A drone lands on two skids, each a smooth tube 16 mm in diameter and 450 mm long, held at its middle by a metal fitting 30 mm wide that reaches 10 mm below the tube's axis. Each skid needs a soft foot near either end, 1,000 a year in all, to keep tube and fitting off the ground and cushion a landing of 75 N per foot. The feet meet stones, dust and damp grass, must not creep along the tube, and should be replaceable by hand.

A plain foam tube does this without any fastening. The bore is 15 mm, so the sleeve is stretched over the 16 mm skid and grips by its own tension. A user can pull a worn one off and push on the next.

The outside is 26 mm, which puts the ground 13 mm below the skid's axis. That is 3 mm below the metal fitting, so the foam touches first; how far 75 N presses it down is to be tested.

The sleeve is 118 mm long. Half the skid offers 210 mm beside the fitting, so the foot can sit near the end, where it steadies the aircraft most, and still spread the load.

It is cut from extruded foam tube. Five grooves, 4 mm wide and 2 mm deep at a pitch of 20 mm, are then cut around the outside, with 3.5 mm of foam left under each.

The part in build123d (millimetres):

```python
"""Foam sleeve."""

from build123d import *

FOAM_D = 26
FOAM_L = 118
FOAM_BORE = 15  # stretched over the skid
FOAM_GROOVES, FOAM_GROOVE_PITCH, FOAM_GROOVE_W, FOAM_GROOVE_DEPTH = 5, 20, 4, 2
FOAM_GROOVE_Z = [FOAM_L / 2 + (i - (FOAM_GROOVES - 1) / 2) * FOAM_GROOVE_PITCH for i in range(FOAM_GROOVES)]

with BuildPart() as foam:
    with BuildSketch(Plane.XZ):
        with Locations((FOAM_BORE / 2, 0)):
            Rectangle((FOAM_D - FOAM_BORE) / 2, FOAM_L, align=(Align.MIN, Align.MIN))
        with Locations(*[(FOAM_D / 2, z) for z in FOAM_GROOVE_Z]):
            Rectangle(2 * FOAM_GROOVE_DEPTH, FOAM_GROOVE_W, mode=Mode.SUBTRACT)
    revolve(axis=Axis.Z)

result = foam.part
```
